Each front motor of a quadcopter sits at the end of an arm. Datum for the left arm: aircraft centreline x = 0, nose toward -y, mm.

- Motor axis at (180, -156); four M3 screws on a 19 mm circle, at 45 degrees to the arm, which runs inboard and 29 degrees toward the tail.
- M3 standoffs clamp it at (77.3, -108.2), (85, -94.2), (28, -111.5), (26, -70), (15.5, -117.5), (14, -87.5).
- A bottom plate covers its underside inboard of x = 31.
- A camera bracket fills x 20 to 24.5 ahead of y = -116.3.
- A circuit board at the arm's height fills x 0 to 24 behind y = -65.5.
- An M3 screw from above at (14.8, -98.8) needs 4 mm of thread.
- The right arm mirrors it and meets it at x = 0.
- Load: 21 N up at the motor; rise under 1 mm from the outer two standoffs.
- Height available: 8 mm. Keep it light.
- The shop cuts no carbon or glass-epoxy laminate.
- 24,000 a year, half for each side.

Stiffness settles the material. The motor stands 113 mm beyond the outer standoffs. A bar 16.2 by 6 mm in aluminium, at 69 GPa, rises 0.5 mm under 21 N; phenolic laminate at 8 GPa would rise 4.3 mm. At the outer standoff holes the stress is 21 x 113 / 124 = 19 MPa, far below the 275 MPa yield.

The arm is cut from plate, 6 mm thick. Every hole and edge goes straight through, the M3 thread too, so the same piece turned over is the right arm. That halves the number of different parts.

The root spreads to take six standoffs and steps back round the camera bracket, with 0.2 to 0.9 mm clear. A window in the root, which the bottom plate closes from below, takes out about 14 g. At the motor, four round lobes of 5.6 mm radius surround the screws, and the neck flares into them.

The model, in CadQuery:

```python
"""Front arm."""

import math
import cadquery as cq

ARM_T = 6
M3_CLEAR = 3.2
FRONT_MOTOR, FRONT_SWEEP = (180, -156), -29
MOTOR_PCD = 19
LOBE_R = 5.6
LOBES = [(7.6, 7.4), (-6.2, 7.2)]
PAD_NECK = [(-26, 8.8), (-9, 12.1)]


def front(s, t):
    c, n = math.cos(math.radians(FRONT_SWEEP)), math.sin(math.radians(FRONT_SWEEP))
    return (FRONT_MOTOR[0] + s * c - t * n, FRONT_MOTOR[1] + s * n + t * c)


FRONT_POSTS = [front(-113, t) for t in (-8, 8)]
SHOULDER_POSTS = [(28, -111.5), (26, -70)]
HOOD_POSTS = [(15.5, -117.5), (14, -87.5)]
NOSE_Y = -123
CHEST_Y = -113
CHEST = [(25.2, -119.6), (37, CHEST_Y), (73, CHEST_Y)]
FRONT_HALF = 13
FRONT_TAPER = [front(-77, -8.1), front(-77, 8.1), front(-108, FRONT_HALF)]
FRONT_WINDOW = [
    (2.2, -119.5), (11, -119.5), (11, -113), (23.5, -113), (23.5, -107), (29, -107),
    (29, -91), (19.3, -91), (19.3, -103.3), (9.5, -103.3), (9.5, -83), (29, -83),
    (29, -74.5), (21.5, -74.5), (21.5, -69), (2.2, -73),
]
ROOT_WINDOW_R = 2
CHEEK_X = (20, 21.2, 24.5)
CRADLE_SCREW = (14.8, -98.8)
CRADLE_TAP = 3


def square(pitch, y=0):
    return [(i * pitch / 2, y + j * pitch / 2) for j in (-1, 1) for i in (-1, 1)]


def from_motor(edge):
    center = edge.Center()
    return math.dist((center.x, center.y), FRONT_MOTOR)


MOTOR_SCREWS = square(MOTOR_PCD / math.sqrt(2))

nose = NOSE_Y + 1.3
# the root's outline runs from the leading to the trailing side of the neck
root = [
    FRONT_TAPER[0], CHEST[2], CHEST[1], (25.2, -119.6), (25.2, -115.4),
    (CHEEK_X[0] - 0.3, -115.4), (CHEEK_X[0] - 0.3, nose), (0.2, nose),
    (0.2, -71), (25, -66), (25, -61.5), front(-176.5, FRONT_HALF), *FRONT_TAPER[:0:-1],
]
(s0, t0), (s1, t1) = PAD_NECK
neck = [(s0, t0), (s1, t1), (LOBES[0][0], LOBES[0][1]), (LOBES[0][0], -LOBES[0][1]), (s1, -t1), (s0, -t0)]

# arm plate, with rounded root corners and a soft bend into the motor pad
arm = (
    cq.Workplane("XY")
    .polyline([*root, *(front(s, t) for s, t in neck)])
    .close()
    .extrude(ARM_T)
)
arm = arm.edges("|Z").filter(lambda e: from_motor(e) > 40).fillet(1.3)
arm = arm.edges("|Z").filter(lambda e: 20 < from_motor(e) < 35).fillet(30)

# motor pad lobes
pad = cq.Workplane("XY", origin=(*FRONT_MOTOR, 0)).transformed(rotate=(0, 0, FRONT_SWEEP))
lobes = (
    pad.pushPoints([(s, side * t) for s, t in LOBES for side in (-1, 1)])
    .circle(LOBE_R)
    .extrude(ARM_T)
)
arm = arm.union(lobes)
arm = arm.edges("|Z").filter(lambda e: from_motor(e) < 12).fillet(2)

# root window
window = (
    cq.Workplane("XY")
    .polyline(FRONT_WINDOW)
    .close()
    .extrude(ARM_T)
    .edges("|Z")
    .fillet(ROOT_WINDOW_R)
)

# screw holes
screws = (
    cq.Workplane("XY")
    .pushPoints([*FRONT_POSTS, *SHOULDER_POSTS, *HOOD_POSTS, *(front(s, t) for s, t in MOTOR_SCREWS)])
    .circle(M3_CLEAR / 2)
    .extrude(ARM_T)
)
cradle_tap = cq.Workplane("XY").moveTo(*CRADLE_SCREW).circle(CRADLE_TAP / 2).extrude(ARM_T)

result = arm.cut(window).cut(screws).cut(cradle_tap)
```
